Two hand knobs on a gas line are open at the top, where a lock nut holds each on its screw. A cover is needed that hides the nut and comes off for resetting.

- Datum: the knob's top face.
- The cover's seat is 2.5 mm deep and 48.2 mm across. Six lobes bulge into it, each of 12.5 mm radius and centred 31.9 mm from the axis.
- The screw ends 4 mm below the datum.
- A round web inside the knob, 38.8 mm across, lies 16 to 18.5 mm below. Between the lobes the space outside it is open, down to 20.5 mm below the datum and out to at least 21.7 mm from the axis.
- The cover must lie flush, stay on in handling and courier transport, and come off with a small blade, unbroken.
- Indoor air, −10 to 71 °C.
- Both knobs take the same cover, so 2,400 are needed a year.

The cover has to snap in and out without loose fasteners, and 2,400 a year justify a mould. It is ABS, which is springy enough for the legs.

The plate is 2.5 mm thick and fills its seat flush, with 0.15 mm of play all round. Its outline follows the six lobes, so it can't turn. The screw's end is 1.5 mm below it.

Two legs, 8 mm wide, go down between the lobes and hook under the web by up to 0.55 mm. They taper from 1.6 mm at the root. Over 16.8 mm of length, springing past the web strains them by 1.5 × 1.6 × 0.55 / 16.8² = 0.5%, which ABS takes repeatedly. The barbs' holding faces slope at 45° to the web's underside. Such a face slides only while friction stays below tan 45° = 1.0, and ABS on ABS has about 0.6 to 0.8. At 30° the limit would be tan 30° = 0.58, and the legs could jam and break when the plate is pried. The lead below the faces is 1.1 mm high, so that the legs end 20.4 mm below the datum, within the 20.5 mm that is open. A 4 mm notch in the rim lets the blade in.

The mould parts at the top face, and a slide forms the legs' insides and barbs.

The part in OpenSCAD (millimetres):

```openscad
// Knob plug. It lies flush in either knob, and its two legs hook under the web

$fn = 180;
eps = 0.01;

TOWER_TOP = 91;
TRAVEL = 8;
INSERT_Z = TOWER_TOP + TRAVEL;
FLUTES = 6;
FLUTE_R = 10;
FLUTE_ROOT = 43.8;
DRAFT = 1;
KNOB_Z = 68.5;
KNOB_LONG = 50.5;
KNOB_ROOM = 47;
FLUTE_WALL = 3.1;
INSERT_FLANGE_THICK = 1.5;

WEB = 38.8;
PLUG_THICK = 2.5;
PLUG_LEDGE = 0.6;
PLUG_PLAY = 0.15;
PLUG_NOTCH = [4, 3, 6];

LEG_WIDE = 8;
LEG_ROOT = 1.6;
LEG_TIP = 1.2;
BARB = 0.7;
BARB_LEAD = 1.1;

LEAN = tan(DRAFT);
KNOB_WEB_Z = INSERT_Z + INSERT_FLANGE_THICK - KNOB_Z;
WEB_DEEP = KNOB_LONG - KNOB_WEB_Z;
LEG_AT = WEB / 2 + PLUG_PLAY;
BARB_Z = -WEB_DEEP - BARB * tan(45) - 0.1;  // at 45 degrees the barbs slide off the web when pried

// A moulded round of diameter d at z0 that narrows, or opens, down toward z1.
module drafted(d, z0, z1, opening = false) {
    far = d / 2 + (z0 - z1) * LEAN * (opening ? 1 : -1);
    translate([0, 0, z1])
        cylinder(h = z0 - z1, r1 = far, r2 = d / 2);
}

// The fluted outline of the plug and of its seat, hanging from z = 0.
module plug_blank(grow) {
    difference() {
        drafted(KNOB_ROOM + 2 * grow, 0, -PLUG_THICK);
        for (i = [0 : FLUTES - 1])
            rotate(i * 360 / FLUTES)
                translate([FLUTE_ROOT / 2 + FLUTE_R, 0, 0])
                    drafted(2 * (FLUTE_R + FLUTE_WALL - grow - eps * LEAN),
                            eps, -PLUG_THICK - eps, opening = true);
    }
}

// One barbed leg, rooted in the underside of the plug on the +y side.
module leg() {
    rotate([90, 0, 90])
        linear_extrude(LEG_WIDE, center = true)
            polygon([
                [LEG_AT, -PLUG_THICK + eps],
                [LEG_AT, -WEB_DEEP - 0.1],
                [LEG_AT - BARB, BARB_Z],
                [LEG_AT + 0.2, BARB_Z - BARB_LEAD],
                [LEG_AT + LEG_TIP, BARB_Z - BARB_LEAD],
                [LEG_AT + LEG_ROOT, -PLUG_THICK],
                [LEG_AT + LEG_ROOT, -PLUG_THICK + eps]
            ]);
}

difference() {
    union() {
        plug_blank(PLUG_LEDGE - PLUG_PLAY);
        leg();
        mirror([0, 1, 0]) leg();
    }
    // a blade goes through this notch to pry it out
    translate([0, KNOB_ROOM / 2, 0])
        cube(PLUG_NOTCH, center = true);
}
```
